- Closes the opening through which a robot's 2.2 kg battery slides out sideways, and keeps the battery in when the robot is tipped on its side (22 N).
- Datum, seen from inside the robot: middle of the opening, top of the floor.
- Opening in the outer wall: 67 mm wide, 100.1 mm high from the floor. Below, it also notches the edge of the 1.9 mm floor, to 4.9 mm inside the wall's outer face. The foot of the robot's side panel lies under nearly all of this notch.
- M4 threads in the wall at (-42, 89.1), (44, 89.1) and (44, 12.1).
- A rail lies on the wall's outside from 101 mm up.
- A wheel of 76.2 mm radius turns in front of the wall, its centre at (-111.5, 27.3) and its inner face 16 mm away.
- The battery's end stands 4 mm inside the wall's outer face. A 50 x 60 mm foam pad between them is squeezed from 6 to 4 mm.
- Removed with a hex key. Dry rooms, 25 a year.

A flat plate on the outside of the wall is enough, laser-cut from 1.9 mm 5052 and powder-coated. Its flat inner face gives the foam pad its seat at the required 4 mm.

The rail limits the height. The plate runs from floor level to 100.1 mm, which closes the opening above the floor and stays 0.9 mm below the rail. The notch in the floor's edge leaves a gap 1.9 mm high under the plate, too low for the battery. There is no overlap at the top edge. Both are acceptable in dry rooms. At the sides it laps the wall by 15.5 and 17.5 mm, with room for the screws.

Three 4.5 mm holes match the threads. A fourth, in the lower corner near the wheel, would lie behind the tyre, where no key reaches.

With the robot on its side, 22 N in the middle of an 86 mm span gives about 470 N mm, or 8 MPa in this sheet, so three screws and a plain plate suffice.

CAD program (FreeCAD, mm):

```python
"""Battery hatch. Seen from inside the robot; x runs from the robot's middle and y from the ground,
so the brief's datum lies at (-36, 48.9). The inner face is at z = 1.9."""

import FreeCAD as App
import Part
from FreeCAD import Vector

SHEET = 1.9
TUB_Z = 47
FLOOR_Z = TUB_Z + SHEET
DOOR_TOP, DOOR_SCREWS = 149, [(-78, 138), (8, 138), (8, 61)]  # the opening in the wall and its hatch's screws, which a driver reaches past the wheel
CLEAR = {2: 2.4, 2.5: 2.9, 3: 3.4, 4: 4.5, 5: 5.5}


(left, _), _, (right, _) = DOOR_SCREWS
hatch = Part.makeBox(right - left + 14, DOOR_TOP - FLOOR_Z, SHEET, Vector(left - 7, FLOOR_Z, 0))
hatch = hatch.makeFillet(4, [e for e in hatch.Edges if e.BoundBox.ZLength > SHEET / 2])
for x, y in DOOR_SCREWS:
    hatch = hatch.cut(Part.makeCylinder(CLEAR[4] / 2, SHEET, Vector(x, y, 0)))

result = hatch
Part.show(result)
```
